The propeller of our survey vehicle needs a shroud that guards it and adds thrust. Take the aft end of the motor housing as zero and count aft.

The housing there is 44 across, with four M4 threads on a radius of 17.5. A rotating shaft seal, 20 across, sticks out to 10. The propeller's hub is 46 across and runs from 12 to 36. Its three blades are 108 across and lie between about 16 and 32. Ahead, the tail cone ends at -26, where it is 68 across.

Assume the shroud carries up to half of the 90 N thrust, forward along the axis. It also meets ropes, quay walls and hands. The flow into the blades should be disturbed as little as possible. The propeller must come off aft with the shroud in place. Sea water, 12 a year.

Ring, supports and hub would be three jobs to machine and join; printed in PA12 powder they are one, with no mould to pay for at 12 a year. Nylon also gives a little when knocked.

The ring is 55 long and 127 across outside, with a rounded leading edge. Its throat has a radius of 55.3, which leaves 1.3 mm at the blade tips. Aft of the blades it only opens, so the propeller comes out that way. The ring does not keep fingers out: they reach the blades from aft, about 9 mm inside its end, and from ahead between the struts. The thruster must be switched off before anyone handles the tail.

Four struts stand ahead of the blades. They are foils of 20 chord and 5 thickness, to leave little wake, and end about 7 mm before the blades. The 45 N bends them along their chord, where they are stiffest.

The hub tapers from 64 to 47 and leads the flow from the cone on to the propeller, with a step inward of 2 mm where the cone ends. A 44.3 socket centres it on the housing. A 23 bore clears the turning seal. The screw heads are 4 high, sunk 3.5, and bear on 7 mm of nylon. They stand 0.5 mm proud, which leaves 1 mm to the propeller's turning hub.

CAD program (CadQuery, mm):

```python
"""Duct. x runs forward along the shaft's axis, and the motor housing's aft end lies at x = 72."""

import math
import cadquery as cq

CONE_END_X = 98
DIAGONALS = (45, 135, 225, 315)
CLEAR = {3: 3.4, 4: 4.5, 5: 5.5, 10: 10.5}

NECK_X = 72
NECK_D = 44
SEAL_HEAD_D = 20
DUCT_SCREW_R = 17.5
PROP_X = 36
PRINT_PLAY = 0.3
PROP_D = 108
DUCT_AFT_X, DUCT_FORE_X, DUCT_THROAT_X, DUCT_THROAT_R = 31, 86, 62, PROP_D / 2 + 1.3
DUCT_SKIN = [(DUCT_AFT_X, 59), (55, 62), (78, 63.5), (84, 63), (DUCT_FORE_X, 60.5), (83, 58), (74, 56), (DUCT_THROAT_X, DUCT_THROAT_R)]  # (x, radius)
DUCT_HUB_X, DUCT_HUB_END, DUCT_HUB_D, DUCT_HUB_END_D, DUCT_SCREW_X = 61.5, CONE_END_X - 0.5, 47, 64, NECK_X - 7
STRUT_X, STRUT_CHORD, STRUT_T, STRUT_TO, DUCT_HUB_BORE = 73, 20, 5, 59, SEAL_HEAD_D + 3
TRAILING_T = 1.4


def foil(plane, leading, trailing, thickness, edge=TRAILING_T):
    """A symmetric NACA four-digit section along the plane's x, with a blunt trailing edge."""
    def half(s):
        return 5 * thickness * (0.2969 * math.sqrt(s) - 0.126 * s - 0.3516 * s ** 2 + 0.2843 * s ** 3 - 0.1036 * s ** 4) + edge / 2 * s ** 2
    side = [(leading + (trailing - leading) * s, half(s)) for s in (0.012, 0.05, 0.12, 0.25, 0.42, 0.6, 0.8, 1)]
    return cq.Workplane(plane).spline([*reversed(side), (leading, 0), *[(x, -y) for x, y in side]]).close()


socket = NECK_D + PRINT_PLAY
duct = (
    cq.Workplane("XY")
    .spline(DUCT_SKIN)
    .lineTo(PROP_X + 2, DUCT_THROAT_R)
    .lineTo(DUCT_AFT_X, DUCT_THROAT_R + 1)
    .close()
    .revolve(360, (0, 0, 0), (1, 0, 0))
)

strut_plane = cq.Plane(origin=(STRUT_X, 0, NECK_D / 2 + 1), xDir=(1, 0, 0), normal=(0, 0, 1))
strut = foil(strut_plane, STRUT_CHORD / 2, -STRUT_CHORD / 2, STRUT_T).extrude(STRUT_TO - NECK_D / 2 - 1)
for roll in DIAGONALS:
    duct = duct.union(strut.rotate((0, 0, 0), (1, 0, 0), roll))

hub = (
    cq.Workplane("XY")
    .polyline([
        (DUCT_HUB_X, DUCT_HUB_D / 2),
        (DUCT_HUB_END, DUCT_HUB_END_D / 2),
        (DUCT_HUB_END, socket / 2),
        (NECK_X, socket / 2),
        (NECK_X, DUCT_HUB_BORE / 2),
        (DUCT_HUB_X, DUCT_HUB_BORE / 2),
    ])
    .close()
    .revolve(360, (0, 0, 0), (1, 0, 0))
)
duct = duct.union(hub)

hub_aft = cq.Plane(origin=(DUCT_HUB_X, 0, 0), xDir=(0, 1, 0), normal=(-1, 0, 0))
duct = (
    duct.copyWorkplane(cq.Workplane(hub_aft))
    .polarArray(DUCT_SCREW_R, 0, 360, 4)
    .cboreHole(CLEAR[4], 8, DUCT_SCREW_X - DUCT_HUB_X, NECK_X - DUCT_HUB_X)
)

result = duct
```
